Inside the neck of a rotating camera head, this part closes the gear room and holds what drives and feeds the head. Datum: the roll axis, on the neck's end face (across, up).

The neck offers three M2.5 threads on a 20.3 mm radius at 30°, 150° and 270°, and two 2.5 mm dowels on the same radius at −30° and 210°. A cap with a 49.3 mm bore slides over everything. To be held: a 16 mm gearmotor at (0, 15.75), with a 6.46 mm pilot 1.5 long and M2 threads at ±5.5 across; a slip ring of 12.4 mm on the axis; and a 4 mm switch at (−14.3, 0) that looks into the gear room.

Gears turn close under the part. The motor's position sets their mesh, which pushes with 100 N. Air must pass from the cap to the gear room. 150 a year.

The mesh of small gears decides the tolerances here, so the plate is located by dowels and only held by screws. One dowel enters a round hole. The other enters a slot that points at it, so their 35 mm spacing need not be exact. The motor's pilot sits in a 6.5 mm hole, 15.75 mm off the axis.

It is a disc 48 mm across, which leaves 0.65 mm a side inside the cap. At 3 mm it is thick enough for the 1.5 mm pilot and for countersunk M2 heads on the gear side, where nothing may stand out. The 100 N push is little for it.

The slip ring gets a 12.5 mm hole on the axis and the switch one of 4.1 mm. A second 4.1 mm hole opposite stays open and lets the air through. I mill it from 6061-T6, with every hole made from one side in one set-up, and anodise it.

CAD program (CadQuery, mm):

```python
"""Motor plate."""

from math import cos, radians, sin
import cadquery as cq

SIDES = (1, -1)  # left, right


def polar(r, angle):
    return r * cos(radians(angle)), r * sin(radians(angle))


def circle_of(r, count, start=0):
    return [polar(r, start + k * 360 / count) for k in range(count)]


def both(*points):
    """Each point and its mirror image along the first axis."""
    return [(s * p[0], *p[1:]) for p in points for s in SIDES]


CLEAR = {2: 2.4, 2.5: 2.9, 3: 3.4, 4: 4.5, 5: 5.5, 6: 6.6, 8: 9}
DOWEL_PLAY, DOWEL_RUN = 0.03, 0.8  # of two dowels, one enters a reamed hole and the other a slot that points at it: its play, and its length between centres
ROLL_M = 0.5
ROLL_TEETH = (17, 46)
ROLL_MOTOR_R = ROLL_M * sum(ROLL_TEETH) / 2
HOME_SWITCH = (-14.3, 0)
NECK_VENT = (13, 0)
MOTOR_PLATE_T, MOTOR_PLATE_SCREWS, HEAD_MOTOR_SCREWS = 3, circle_of(20.3, 3, 30), both((5.5, 0))
MOTOR_PLATE_DOWELS, PLATE_DOWEL_D = both(polar(20.3, -30)), 2.5


def dowel_slot(at, d, depth):
    """The slot for the second dowel of a pair, along x."""
    r = (d + DOWEL_PLAY) / 2
    profile = cq.Sketch().rect(2 * r + DOWEL_RUN, 2 * r).vertices().fillet(r - 0.001)
    return cq.Workplane("XY", origin=(*at, 0)).placeSketch(profile).extrude(depth)


plate = (
    cq.Workplane("XY")
    .circle(24)
    .extrude(MOTOR_PLATE_T)
    .faces(">Z")
    .workplane(origin=(0, 0, 0))
    .hole(12.5)
    .pushPoints([(0, ROLL_MOTOR_R)])
    .hole(6.5)
    .pushPoints(MOTOR_PLATE_SCREWS)
    .hole(CLEAR[2.5])
    .pushPoints(MOTOR_PLATE_DOWELS[1:])
    .hole(PLATE_DOWEL_D)
    .pushPoints([HOME_SWITCH, NECK_VENT])  # the second stays open: air passes through it from the cap to the gear room
    .hole(4.1)
    .cut(dowel_slot(MOTOR_PLATE_DOWELS[0], PLATE_DOWEL_D, MOTOR_PLATE_T))
)

# countersunk motor screws, heads at the underside
plate = (
    plate.faces("<Z")
    .workplane(origin=(0, ROLL_MOTOR_R, 0))
    .pushPoints(HEAD_MOTOR_SCREWS)
    .cskHole(CLEAR[2], 2.24 * 2 + 0.1, 90)
)

result = plate
```
